This is the dark tail panel of a robotic mower. It closes the body behind and between the two rear wheels.

Datum: x from the centre, y forward from the wheel axis, which lies at z = 121.

- Tyres: radius 111, from x = 165 to 215 on each side.
- White shell above, lower edge at (x, z): (0, 213), (145, 213), (186, 220), (208, 231), (214, 244). Leave an even seam.
- Wheel arches of the side panels end at y = -55. Their outside has a radius of 135 at x = 214 and 129 at x = 223. Continue it.
- Four bosses face down, with pilots for 3.9 mm screws: (±108, -101, 140) and (±30, -122, 174).
- Open below z = 84, so that the battery comes out downward.
- Eight warning labels, 24 x 27 mm, in one row facing rearward.
- Sun, hose water, garden knocks.
- 60,000 a year.

The panel has to carry on the round of the wheel arches, so its body is a barrel about the wheel axis, bulging to about 154 mm radius in the middle and falling to 129 mm at its ends. The wall is 3 mm of ASA, which keeps its colour in the sun, injection moulded.

The arches are opened to a radius of 123 mm, 12 mm clear of the tyres. The seam to the arches is 0.6 mm, and the upper edge stays 2.2 mm below the shell.

A flat field at y = -139, sunk up to 7 mm into the barrel, gives the labels a plane to stick to. Each has its own frame 0.4 mm deep.

The mould opens rearward. The four lugs therefore reach forward along the pull as level tongues, 24 mm wide and 3 mm thick, under the bosses. Their upright screw holes are drilled afterwards, and the screws enter from below, out of sight.

The model, in FreeCAD:

```python
"""Rear cover."""

import math
import FreeCAD as App
import Part
from FreeCAD import Vector

WALL = 3.0  # housings
RIB_DRAFT = math.tan(math.radians(0.6))
SLIM_DRAFT = 0.009  # half a degree, on long lugs
SEAM = 0.6  # gap between outer panels
GROUND = 10  # the dock's deck, on which the wheels stand
TYRE_R = 111
AXLE_Z = GROUND + TYRE_R
BIG = (3.9, 13, 7.4, 3.2, 3.1, 4.6, 8.4)
BODY = [
    ((0, -122), 2.4, (0, -128, 301), (0, -150, 294), (0, -152, 281), (0, -104, 273), (0, -106, 236), (0, -124, 213)),
    ((44, -121), 2.4, (45, -127, 301), (55, -148, 293), (55, -150, 280), (55, -103, 272), (62, -105, 236), (80, -124, 213)),
    ((69, -116), 2.4, (72, -122, 300), (90, -141, 291), (92, -143, 279), (84, -100, 271), (110, -103, 236), (145, -120, 213)),
    ((88, -101), 2.4, (93, -105, 297), (117, -119, 288), (120, -120, 276), (112, -92, 266), (150, -96, 238), (186, -104, 220)),
    ((99, -80), 2.4, (106, -81, 294), (135, -87, 282), (139, -88, 269), (143, -82, 254), (178, -81, 241), (208, -80, 231)),
    ((103, -55), 2.4, (110, -55, 291), (144, -55, 276), (151, -55, 266), (162, -55, 254), (190, -55, 250), (214, -55, 244)),
    ((108, -15), 2.4, (114, -15, 286), (151, -15, 266), (158, -15, 258), (170, -15, 253), (194, -15, 258), (214, -15, 255)),
]
TAIL_SEAM = 5
STEPS = 3  # sections from one station to the next
BARREL_ANGLES = (-24, 0, 20, 38, 70)
BARREL = [(0, 146, 145, 151, 154, 150), (70, 146, 145, 151, 154, 150), (130, 145, 144, 150, 153, 148), (175, 141, 141, 145, 147, 143),
          (200, 137, 137, 139, 140, 138), (214, 135, 135, 135, 135, 135), (223, 129, 129, 129, 129, 129)]
ARCH_X = 223
ARCH_OPEN = 123
REAR_BOTTOM, REAR_PANEL_Y = 84, -139
ARCH_SEAM_Y = -55
REAR_PANEL = ((178, 70), (168, 150), (138, 181))  # the sunk field: half width and height
BADGES, BADGE_PITCH, BADGE_Z = 8, 28, 134  # frames of the warning signs
TAB_WIDE = 24
TAB_THICK = 3
FLOOR_Z = 140
RIM_Z = 188
REAR_SCREWS = ((108, -101, FLOOR_Z), (30, -122, RIM_Z - 14))


def both(points):
    """Points on the right, and their twins on the left."""
    return [(s * p[0], *p[1:]) for p in points for s in (1, -1)]


def closed(half):
    """A whole outline from its right half."""
    return [*half, *((-p[0], *p[1:]) for p in reversed(half))]


def oblong(x, z, wide, high, r):
    return [(x + wide / 2, z - high / 2, r), (x + wide / 2, z + high / 2, r), (x - wide / 2, z + high / 2, r), (x - wide / 2, z - high / 2, r)]


def contour(corners, y, inset=0.0):
    """A closed wire at y through corners (x, z, radius), anticlockwise seen from the rear, moved inward by inset."""
    edges, ends = [], []
    for k, corner in enumerate(corners):
        before, here, after = (Vector(p[0], y, p[1]) for p in (corners[k - 1], corner, corners[(k + 1) % len(corners)]))
        u, v = (here - before).normalize(), (after - here).normalize()
        turn = math.atan2(u.x * v.z - u.z * v.x, u.dot(v))
        inward = Vector(-u.z - v.z, 0, u.x + v.x).normalize()
        here = here + inward * (inset / math.cos(turn / 2))
        if not corner[2]:
            ends.append((here, None, here))
            continue
        r = max(corner[2] - math.copysign(1, turn) * inset, 0.5)
        leg, rise = r * abs(math.tan(turn / 2)), r * (1 / math.cos(turn / 2) - 1)
        ends.append((here - u * leg, here + inward * math.copysign(rise, turn), here + v * leg))
    for (a, middle, b), following in zip(ends, ends[1:] + ends[:1]):
        if middle is not None:
            edges.append(Part.Arc(a, middle, b).toShape())
        edges.append(Part.LineSegment(b, following[0]).toShape())
    return Part.Wire(edges)


def stack(corners, levels):
    """A ruled solid through one outline at levels (y, inset)."""
    return Part.makeLoft([contour(corners, y, inset) for y, inset in levels], True, True)


def smooth(rows, steps=STEPS):
    """More rows between the given ones, on curves that never overshoot them."""
    gaps = [math.dist(a, b) for a, b in zip(rows, rows[1:])]
    rates = [[(v - u) / h for u, v in zip(a, b)] for a, b, h in zip(rows, rows[1:], gaps)]
    slopes = [rates[0], *([2 * p * q / (p + q) if p * q > 0 else 0 for p, q in zip(a, b)] for a, b in zip(rates, rates[1:])), rates[-1]]
    out = [[(1 + 2 * t) * (1 - t) ** 2 * a + t * (1 - t) ** 2 * h * p + t * t * (3 - 2 * t) * b + t * t * (t - 1) * h * q
            for a, b, p, q in zip(rows[k], rows[k + 1], slopes[k], slopes[k + 1])]
           for k, h in enumerate(gaps) for t in (i / steps for i in range(steps))]
    return [*out, list(rows[-1])]


def shell_edge():
    """Points (x, z) along the lower edge of the body's shell, from the middle to the tail's seam."""
    rows = [(*s[0], s[1], *(v for p in s[2:] for v in p)) for s in BODY]
    twin = [-v if k % 3 == 0 else v for k, v in enumerate(rows[1])]
    rows = smooth([twin, *rows])[STEPS:(TAIL_SEAM + 1) * STEPS + 1]
    return [(row[-3], row[-1]) for row in rows]


def barrel(wall):
    """The rear cover's body, or the room inside it."""
    rows = smooth([(-r[0], *r[1:]) for r in BARREL[:0:-1]] + BARREL)
    wires = []
    for x, *radii in rows:
        x *= 1 - wall / ARCH_X
        points = []
        for r, angle in zip(radii, BARREL_ANGLES):
            a = math.radians(angle)
            points.append(Vector(x, -(r - wall) * math.cos(a), AXLE_Z + (r - wall) * math.sin(a)))
        points.append(Vector(x, 10 * wall, AXLE_Z))
        *arc, centre = [Vector(p.x * (1 + (p.y - ARCH_SEAM_Y) * RIB_DRAFT / 200), p.y, p.z) for p in points]  # draft of the ends
        curve = Part.BSplineCurve()
        curve.interpolate(Points=arc, Parameters=[float(angle) for angle in BARREL_ANGLES])
        wires.append(Part.Wire([curve.toShape(), Part.LineSegment(arc[-1], centre).toShape(), Part.LineSegment(centre, arc[0]).toShape()]))
    return Part.makeLoft(wires, True, False, False, 8)


def tab(x, y, z):
    """A level lug along the mould's pull, its top at z, for a screw at (x, y)."""
    return stack(oblong(x, z - TAB_THICK / 2, TAB_WIDE, TAB_THICK, 0),
                 [(end, (end - y) * SLIM_DRAFT) for end in (REAR_PANEL_Y + 1.5, y + 7)])


def tab_holes(screws):
    """Holes in lugs whose tops lie at (x, y, z)."""
    return [Part.makeCylinder(BIG[5] / 2, TAB_THICK + 3.5, Vector(x, y, z - TAB_THICK - 2)) for x, y, z in screws]


edge = shell_edge()
field = closed([(x, z, 0 if z < REAR_BOTTOM else 25) for x, z in REAR_PANEL])
top = [Vector(-x, 0, z - 2.2) for x, z in edge[:0:-1]] + [Vector(x, 0, z - 2.2) for x, z in edge]
lid = [top[-1], Vector(top[-1].x + 1, 0, 300), Vector(top[0].x - 1, 0, 300), top[0]]
rim = Part.BSplineCurve()
rim.interpolate(Points=top)
above = Part.Face(Part.Wire([rim.toShape(), *(Part.LineSegment(a, b).toShape() for a, b in zip(lid, lid[1:]))]))

cover = barrel(0).common(Part.makeBox(460, ARCH_SEAM_Y - SEAM + 200, 400 - REAR_BOTTOM, Vector(-230, -200, REAR_BOTTOM)))
cover = cover.cut(stack(field, [(REAR_PANEL_Y, 6), (REAR_PANEL_Y - 12, -10)]))
cover = cover.cut(barrel(WALL).cut(stack(field, [(REAR_PANEL_Y + WALL, 5), (REAR_PANEL_Y - 9, -11)])))
cover = cover.cut(Part.makeCylinder(ARCH_OPEN, 2 * (ARCH_X + 7), Vector(-ARCH_X - 7, 0, AXLE_Z), Vector(1, 0, 0)))
cover = cover.cut(above.extrude(Vector(0, -200, 0)))
cover = cover.cut([stack(oblong((k - (BADGES - 1) / 2) * BADGE_PITCH, BADGE_Z, BADGE_PITCH - 3, 28, 4),
                         [(REAR_PANEL_Y + 0.4, 0.4), (REAR_PANEL_Y - 0.4, -0.4)])
                   for k in range(BADGES)])
cover = cover.fuse([tab(x, y, z) for x, y, z in both(REAR_SCREWS)]).removeSplitter()
cover = cover.cut(tab_holes(both(REAR_SCREWS)))

result = cover
Part.show(result)
```
